Please design the return electrode for a release that dissolves metal plates in sea water. It must pass up to 0.8 A, for at most four burns of 45 minutes after a year's wait at 4,000 m, and must not be eaten away itself.

It stands against the inside of a plastic wall 8 thick. Two 4.5 mm holes go through that wall, 40 apart and 9 below its rim, for M4 screws 12 long that enter from outside. In front of the wall is a water slot 14 wide and 72 long, which should stay as open as possible. Nothing may stand above the rim.

The lead ends in an M3 ring terminal midway between the screws, and is covered there with resin, 24 by 13 and 6 thick. Yearly need: 40.

As the negative pole this plate does not dissolve, so it needs only a metal that lasts the wait: stainless 316. It is cut flat by laser and tapped, with no further shaping.

The screws fix the thickness: 12 long through a wall of 8, they leave 4 for thread, so the plate is 4 thick. That keeps 10 of the slot's 14 open to the water, but only 4 along the 24 where the resin stands 6 out from the plate.

It is 60 long, which leaves 6 at each end of the slot, and 16 high. With the screws on its midline, its top edge lies 1 below the rim. The face of 960 mm² is large beside the resin patch of 312, so most of it stays bare. The terminal has an M3 thread in the middle, and the corners are rounded to 2.

The model, in CadQuery:

```python
"""Cathode, drawn lying flat about its middle. In place y points up, y = 0 is 9 below the rim, and the face at z = CATHODE_T lies on the wall."""

import cadquery as cq

CATHODE_L = 60
CATHODE_H = 16
CATHODE_T = 4
CATHODE_SCREW_Y = 20
SIDES = (1, -1)

result = (
    cq.Workplane("XY")
    .box(CATHODE_L, CATHODE_H, CATHODE_T, centered=(True, True, False))
    .edges("|Z")
    .fillet(2)
    .faces(">Z")
    .workplane(origin=(0, 0, CATHODE_T))
    .pushPoints([(s * CATHODE_SCREW_Y, 0) for s in SIDES])
    .hole(4)
    .faces(">Z")
    .workplane(origin=(0, 0, CATHODE_T))
    .hole(3)
)
```
